- Closes the lower end of a torch lifter, carries the lead screw's lower bearing and stops the slide.
- Datum: the lifter body's back; x forward, y across from the middle.
- Body: a C-section 80 mm wide and 40 mm deep, with M5 threads in its end at (10, ±10) and (30, ±30).
- Screw: 8 mm, at x = 33. Its 608 bearing (22 × 7 mm, inner ring 12.5 mm across) must lie flush with the body's end and takes the downward force: 250 N lasting, 600 N at rest.
- The slide, 9.5 mm thick, comes down at x = 68 to 77.5 onto a rubber buffer, 15 mm across, with an M4 stud 8 mm long. Up to 600 N.
- A moving cable passes at x = 88.
- Grit and splashes from below. 60 a year.

A flat plate, 80 mm wide like the body and 82 mm deep, reaches under the slide and stays 6 mm short of the cable. It is laser-cut from 9.53 mm aluminium 6061, then drilled and bored, and anodised.

The bearing's seat is 7 mm deep in the upper face. The screw pushes down, so the bearing rests on the 2.5 mm floor and needs no clip. An 18 mm hole in the floor leaves a 2 mm ledge under the outer ring and clears the inner one. It also lets grit and splashes from below reach the bearing, and an open 608 would take them in among its balls. So the bearing is a 608-2RS, of the same size with a rubber seal on each side. At 600 N the shear where the ledge joins the plate is 600 / (π × 22 × 2.5) = 3.5 MPa.

The buffer screws in at x = 72.8, under the middle of the slide's thickness. There, 600 N prises the plate off the body and bends it most at the front pair of screws, 43 mm behind. With the bearing's bore and the screw holes taken off the width, that gives about 35 MPa.

Four 5.5 mm holes match the body's threads.

The part in build123d (millimetres):

```python
"""Z bottom plate."""

import math
from build123d import *

PLATE = 9.53  # aluminium plate
CLEAR = {2: 2.3, 3: 3.4, 4: 4.5, 5: 5.5, 6: 6.6, 8: 9}  # clearance holes
LEAD_IN = 0.4
CELL = 40
SMALL_CELL = 20
BLOCK_H = 28
GANTRY_X = 50  # a place in the whole machine; it cancels out of this plate
BEAM_FACE = GANTRY_X + 2 * CELL
BEARING_PRESS = 0.01
CARRIAGE_X = BEAM_FACE + BLOCK_H
Z_BODY_X = CARRIAGE_X + PLATE
Z_RAIL_Y = 1.5 * SMALL_CELL
Z_CORES = [(SMALL_CELL / 2, -SMALL_CELL / 2), (SMALL_CELL / 2, SMALL_CELL / 2), (1.5 * SMALL_CELL, -Z_RAIL_Y), (1.5 * SMALL_CELL, Z_RAIL_Y)]
Z_END_L = 82
SCREW_X = 33
LEAD_HOLE = 18
Z_BEARING_D = 22  # 608-2RS, sealed against grit from below
Z_BEARING_W = 7
Z_BEARING_SEAT = Z_BEARING_D - BEARING_PRESS
SLIDE_X = Z_BODY_X + 2 * SMALL_CELL + BLOCK_H
EZ = Vector(0, 0, 1)
DOWN = (Align.CENTER, Align.CENTER, Align.MAX)
SIGNS = (-1, 1)


def outline(points, radius=0):
    """A polygon with rounded corners; a point's third number is a radius of its own."""
    face = Face(Wire.make_polygon([(p[0], p[1], 0) for p in points]))
    for p in points:
        if r := p[2] if len(p) > 2 else radius:
            face = face.fillet_2d(r, [min(face.vertices(), key=lambda v: math.dist(tuple(v)[:2], p[:2]))])
    return face if face.normal_at().Z > 0 else -face


def bore(points, d, depth=PLATE, top=PLATE):
    """Holes down from the height top; a point may be a Location instead."""
    with Locations(*[p if isinstance(p, Location) else Location((*p, top)) for p in points]):
        Cylinder(d / 2, depth, align=DOWN, mode=Mode.SUBTRACT)


def lead_in(points, d, top=PLATE):
    with Locations(*[p if isinstance(p, Location) else Location((*p, top)) for p in points]):
        Cone(d / 2, d / 2 + LEAD_IN, LEAD_IN, align=DOWN, mode=Mode.SUBTRACT)


Z_BUFFER_X = SLIDE_X - Z_BODY_X + PLATE / 2
front = [(Z_END_L, 2 * s * SMALL_CELL) for s in SIGNS]

with BuildPart() as piece:
    extrude(outline([(0, 2 * SMALL_CELL), (0, -2 * SMALL_CELL), *front], 3), amount=PLATE, dir=EZ)
    bore([(SCREW_X, 0)], LEAD_HOLE)
    bore([(SCREW_X, 0)], Z_BEARING_SEAT, Z_BEARING_W)
    lead_in([(SCREW_X, 0)], Z_BEARING_SEAT)
    bore(Z_CORES, CLEAR[5])
    bore([(Z_BUFFER_X, 0)], 4)

result = piece.part
```
